Each side of a subsea cutter's boom begins as a flat root plate, 102 thick, and goes on as two box-section chords. We need the piece that joins them on the inner side, two a year. Measure x along the boom's side from where it bends, and height from the boom's middle line. The root plate has an opening from x 100 to 490, between heights ±150. The chords begin at x 560. They are 260 high, their outer edges lie at heights ±390, and they reach from 10 to 210 mm below the boom's outer face, with walls of 40. Three webs, 76 thick, must be welded to the new piece's inner face from x 279 to 543, at heights −280, 0 and 280. When the boom stalls sideways, each chord brings 0.7 MN along its length.

The root plate is only 102 deep, so it meets each chord's outer wall while the inner wall, 170 to 210 deep, ends in the open. A second plate behind it, also 102 thick, brings the root to 203 and puts steel behind nearly all of the inner wall. Chord thickness therefore decides, and not stress: half of the two chords' 1.4 MN on 780 × 102 is 9 MPa.

It is a flame-cut S355 rectangle, 780 high, so that its edges line up with the chords' outer edges. It runs from x 230 to the chords' ends at 560. That covers the three webs with 49 to spare in front and 17 behind, which is room for their welds. The seams round its edge pass the chords' force on into the root plate: 330 along the top, 330 along the bottom and 480 at the front, where the middle 300 lies across the root plate's opening and has nothing to be welded to.

The model, in CadQuery:

```python
"""Boom root backing."""

import cadquery as cq

T100 = 101.6
BOOM_W = 390
ROOT_L = 560


def panel(x0, x1, y0, y1):
    return cq.Workplane("XY").moveTo((x0 + x1) / 2, (y0 + y1) / 2).rect(x1 - x0, y1 - y0)


result = panel(230, ROOT_L, -BOOM_W, BOOM_W).extrude(T100)
```
